- Job: carry one robot eye from below, so that it can turn ±40° about its upright axis.
- Datum: the eye's centre; y rearward, z up. The eyeball is 28 mm across.
- Eye: its foot ends at z = -17. A brass bush, 3.15 mm outside and 3.5 mm long, is screwed to it on the axis.
- Carrier: a flat underside at z = -6.5, with a 2.2 mm screw coming down at y = 19.5 and two ridges 6.2 mm apart beside it.
- A steering rod 6 mm wide works beside the arm, between z = -17.1 and -19.1. It stays parallel to y, on a pin 8 mm from the axis.
- Load: the rod pushes with up to 49 N along y, at 40°.
- 40 a year.

The arm must reach under the ball and up behind it, so it is an L. I sinter it in PA12 and ream the 3.2 mm bearing hole, because a sintered hole is too rough and uncertain for a bush with 0.05 mm of play.

The steering rod sets the width. At 40° its edge comes to 8 cos 40° - 3 = 3.1 mm from the axis, so the arm is 6 mm wide and clears it by 0.1 mm. The same width fits between the carrier's ridges, which keep the arm from turning on its one screw. Sintering can leave the arm 0.3 mm too wide, which would use up both gaps, so I file its sides back to 3.0 mm from the bearing's axis where they stand proud.

The arm is 3 mm thick and starts 0.3 mm below the eye's foot. The bush is longer than that, so its screw clamps the bush and not the arm.

The post is 5.5 mm deep. At full push it sees 49 N × 12.3 mm over 30 mm³, or 20 MPa. With only 3 mm of bearing the eye can rock by about 1°, which I accept.

CAD program (FreeCAD, mm):

```python
"""Eye arm."""

import FreeCAD as App
import Part
from FreeCAD import Vector

Z = Vector(0, 0, 1)
SIDES = {"left": 1, "right": -1}
PILOT = {2.2: 1.7, 2.9: 2.3}  # for thread-forming screws in nylon
PLAY = 0.3
EYE_X = 32
EYE_Y = -66


def block(x0, x1, y0, y1, z0, z1):
    return Part.makeBox(abs(x1 - x0), abs(y1 - y0), abs(z1 - z0), Vector(min(x0, x1), min(y0, y1), min(z0, z1)))


def rod(start, way, d, length):
    """A cylinder from start along way: added it is a boss, subtracted a hole."""
    return Part.makeCylinder(d / 2, length, start, way)


EYES = [Vector(side * EYE_X, EYE_Y, 0) for side in SIDES.values()]
LEVER_TOP = 10.5
LINK_HOLE = 3.2
EYE_FOOT = -17
EYE_ARM_SCREW = Vector(EYE_X, EYE_Y + 19.5, EYE_FOOT + LEVER_TOP)


def make_eye_arm():
    """From the centre of its eye."""
    top, screw = EYE_FOOT - PLAY, EYE_ARM_SCREW - EYES[0]
    down = Vector(0, 0, -1)
    foot = Z * top
    post = block(-3, 3, 0, screw.y + 2.5, top, top - 3)
    post = post.multiFuse([rod(foot, down, 6, 3), block(-3, 3, screw.y - 3, screw.y + 2.5, top, screw.z)])
    post = post.removeSplitter()
    return post.cut([rod(foot, down, LINK_HOLE, 3), rod(screw, down, PILOT[2.2], 8)])


result = make_eye_arm()
Part.show(result)
```
